- One of four shells that form a mannequin's waist. It moves outward at 45°, from -6 to 32 mm, to change the girth. The outside follows the given body surface.
- Datum: the figure's axis and the slide's mid-height; x left, y back, z up.
- Seat: a flat shoe, 28 mm wide, from z = -29 to 41. Its face is centred on x = 94.2, y = -64 and looks outward along the travel. It has two M4 threads, at z = 0 and z = 12; this shell uses the upper one.
- Neighbours: a mirror-image shell across the centre plane; a back shell from y = 1. When fully closed, each pair comes 8.5 mm closer.
- A belly panel covers the lower front, its edge running from (0, 32) through (55, 22) and (71, -7) to (82, -62) in x and z.
- Chest shells begin at z = 118; hip shells end at z = -66.
- Load: 28 N inward.
- 30 a year.

With one screw, the shell could turn on its seat. Two upright ribs, 3 mm thick, therefore grip the shoe from both sides with 0.2 mm of play. They run from rim to rim, so they also stiffen the 3 mm wall. Between them a 4.5 mm pad lies flat on the shoe, and the screw sits in an 8 mm well below the surface.

The level rims have lips 10 mm deep, which keep the long free edges in shape under a tight waistband.

The gaps follow from the closed position. The shell starts 8 mm from the centre plane, so 16 mm between the front shells shrinks to 7.5. At the side, 12 mm shrinks to 3.5. It keeps 8 mm from the chest shells. The 8 mm to the belly panel's side shrinks to about 4.

Double curvature, lips and ribs would need a complicated mould. For 30 a year, sintered PA12, filled and painted, avoids it.

The part in CadQuery (millimetres):

```python
"""Left front waist panel. Heights count from the floor: the slide's mid-height, the datum's z = 0, lies at 1312."""

import math
import cadquery as cq

WALL = 3
WAIST = ((1256, -155, 155, -117, 108, 2.3), (1295, -147, 147, -115, 103, 2.3), (1337, -141, 141, -112, 101, 2.3), (1378, -141, 141, -110, 100, 2.3), (1422, -145, 145, -109, 101, 2.3))
RING_POINTS, RING_STEP = 56, 22
FAR = 400  # past every panel
WAIST_GAP = 16
SIDE_GAP = 12
SEAM = 8
WAIST_SEAM_Y = -5
UPPER_BELLY_EDGE = ((0, 1344), (28, 1343), (55, 1334), (71, 1305), (82, 1250))
SOCKET_PLAY, SOCKET_WALL = 0.2, 3
SHOE_W = 28
SHOE_ENDS = (-29, 41)
SHOE_RAISED = 12
SHOE_PAD = 4.5
SHOE_LIP = 4
RIB_DEPTH, RIM_LIP = 22, 10  # inside the torso panels
SCREW_WELL = 7  # the sunk screw holes in the faces
CLEAR = {3: 3.4, 4: 4.5, 5: 5.5, 6: 6.6, 8: 9}
CARRIAGE_TOP = 10
THICK = 10  # thickness of the slide that carries the shoe
MODULE = 1
GEAR_TEETH = 40
GEAR_R = MODULE * GEAR_TEETH / 2
GEAR_Y, HEADING = 40, 45  # the gears stand across the spine from their panels; the slides run out on the diagonals
PAIR_Z = CARRIAGE_TOP + THICK / 2
TIER_Z, SHOE_V, SHOE_TIP = 1327, -41, 126
HEIGHT = 2100


def polar(radius, angle):
    return radius * math.cos(math.radians(angle)), radius * math.sin(math.radians(angle))


def row_at(rows, z):
    """The row at any height, on curves that pass through the given rows and never overshoot them."""
    rates = [[(v - u) / (b[0] - a[0]) for u, v in zip(a, b)] for a, b in zip(rows, rows[1:])]
    slopes = [rates[0], *([2 * p * q / (p + q) if p * q > 0 else 0 for p, q in zip(a, b)] for a, b in zip(rates, rates[1:])), rates[-1]]
    k = min(max(sum(r[0] <= z for r in rows) - 1, 0), len(rows) - 2)
    h = rows[k + 1][0] - rows[k][0]
    t = (z - rows[k][0]) / h
    return [(1 + 2 * t) * (1 - t) ** 2 * a + t * (1 - t) ** 2 * h * p + t * t * (3 - 2 * t) * b + t * t * (t - 1) * h * q for a, b, p, q in zip(rows[k], rows[k + 1], slopes[k], slopes[k + 1])]


def ring(rows, z):
    """Points round the skin at one height, starting on the -x side."""
    _, x0, x1, y0, y1, n = row_at(rows, z)
    points = []
    for k in range(RING_POINTS):
        c, s = polar(1, 180 + 360 * k / RING_POINTS)
        r = (abs(c) ** n + abs(s) ** n) ** (-1 / n)
        points.append(cq.Vector((x0 + x1) / 2 + r * c * (x1 - x0) / 2, (y0 + y1) / 2 + r * s * (y1 - y0) / 2, z))
    return points


def skin(rows, wall=0, low=None, high=None):
    """The solid inside the skin, or inside a wall of that thickness. A wall's room runs 1 past the ends that aren't given."""
    low, high = low or rows[0][0] - bool(wall), high or rows[-1][0] + bool(wall)
    heights = [low + (high - low) * k / 200 for k in range(201)]
    run, sizes = [0], [row_at(rows, z)[:5] for z in heights]
    for a, b in zip(sizes, sizes[1:]):
        run.append(run[-1] + math.hypot(b[0] - a[0], max(abs(b[i] - a[i]) for i in (2, 3, 4))))
    count, sections = max(8, round(run[-1] / RING_STEP)), []
    for k in range(count + 1):
        z = heights[min(sum(d <= run[-1] * k / count - 1e-6 for d in run), 200)]
        points, above = ring(rows, z), ring(rows, z + 0.1)
        if wall:
            outward = [(points[(i + 1) % RING_POINTS] - points[i - 1]).cross(cq.Vector(0, 0, 1)).normalized() for i in range(RING_POINTS)]
            points = [p - way * (wall * math.hypot(1, (q - p).dot(way) / 0.1)) for p, q, way in zip(points, above, outward)]
        edge = cq.Edge.makeSpline(points, periodic=True, parameters=list(range(RING_POINTS + 1)))
        sections.append(cq.Wire.assembleEdges([edge]))
    return cq.Workplane(obj=cq.Solid.makeLoft(sections))


def grown(points, by):
    """A line of points moved sideways, to its left."""
    out = []
    for k, (x, y) in enumerate(points):
        (ax, ay), (bx, by_) = points[max(k - 1, 0)], points[min(k + 1, len(points) - 1)]
        length = math.hypot(bx - ax, by_ - ay)
        out.append((x - by * (by_ - ay) / length, y + by * (bx - ax) / length))
    return out


def whole(half):
    """A line that starts on the centre plane, with its mirror image before it."""
    return [(-x, z) for x, z in half[:0:-1]] + list(half)


def block(x0=-FAR, x1=FAR, y0=-FAR, y1=FAR, z0=0, z1=HEIGHT):
    return cq.Workplane(origin=(x0, y0, z0)).box(x1 - x0, y1 - y0, z1 - z0, centered=False)


bottom, top = WAIST[0][0], WAIST[-1][0]
belly_window = cq.Workplane("XZ").spline(grown(whole(UPPER_BELLY_EDGE), SEAM)).close().extrude(FAR)
inner = skin(WAIST, WALL)

# The face of the shoe that carries the panel: x along the travel, z the way of the shoe's longer end
face = cq.Location((GEAR_R, GEAR_Y, TIER_Z - PAIR_Z), (0, 0, 1), -HEADING) * cq.Location((SHOE_TIP, SHOE_V + GEAR_R, 0))
shoe = cq.Workplane(cq.Plane(face))
upright = cq.Workplane(cq.Plane(face * cq.Location((0, 0, 0), (1, 0, 0), 90)))
# Where the panel's screw enters its shoe
screw = cq.Workplane(cq.Plane(face * cq.Location((0, 0, SHOE_RAISED)) * cq.Location((0, 0, 0), (0, 1, 0), 90)))
w = SHOE_W / 2 + SOCKET_PLAY

# Two upright ribs that run from rim to rim
ribs = (
    shoe.pushPoints([(0, w + WALL / 2), (0, -w - WALL / 2)])
    .box(200, WALL, 2 * FAR)
    .cut(inner.translate(shoe.plane.xDir * -RIB_DEPTH))
)
for offset in (-w - WALL, w):  # gussets down to the shoe
    gusset = (
        upright.workplane(offset=offset)
        .polyline([(-SHOE_LIP, SHOE_ENDS[0]), (50, SHOE_ENDS[0] - 120), (50, SHOE_ENDS[1] + 120), (-SHOE_LIP, SHOE_ENDS[1])])
        .close()
        .extrude(WALL)
    )
    ribs = ribs.union(gusset)

# The pad on the shoe, and the tube round the screw
pad = shoe.workplane(offset=SHOE_ENDS[0]).box(SHOE_PAD, 2 * w, SHOE_ENDS[1] - SHOE_ENDS[0], centered=(False, True, False))
tube = screw.circle((SCREW_WELL + 1 + 2 * SOCKET_WALL) / 2).extrude(100)
ribs = (
    ribs.union(pad)
    .union(tube)
    .intersect(block(z0=bottom + 1, z1=top - 1))
    .intersect(skin(WAIST, WALL / 2))
    .cut(belly_window)
)

# The wall of the skin. Its level rims have a lip
panel = (
    skin(WAIST)
    .intersect(block(WAIST_GAP / 2, y1=WAIST_SEAM_Y - SIDE_GAP / 2))
    .cut(belly_window)
    .cut(inner.intersect(block(z0=bottom + WALL, z1=top - WALL)))
)
for z in (bottom, top):
    panel = panel.cut(skin(WAIST, RIM_LIP, z - 2 * WALL, z + 2 * WALL))

# A clearance hole through the pad, and the well that hides the head
hole = screw.workplane(offset=-1).circle(CLEAR[4] / 2).extrude(SHOE_PAD + 2)
well = screw.workplane(offset=SHOE_PAD).circle((SCREW_WELL + 1) / 2).extrude(110 - SHOE_PAD)

result = panel.union(ribs).cut(hole).cut(well)
```
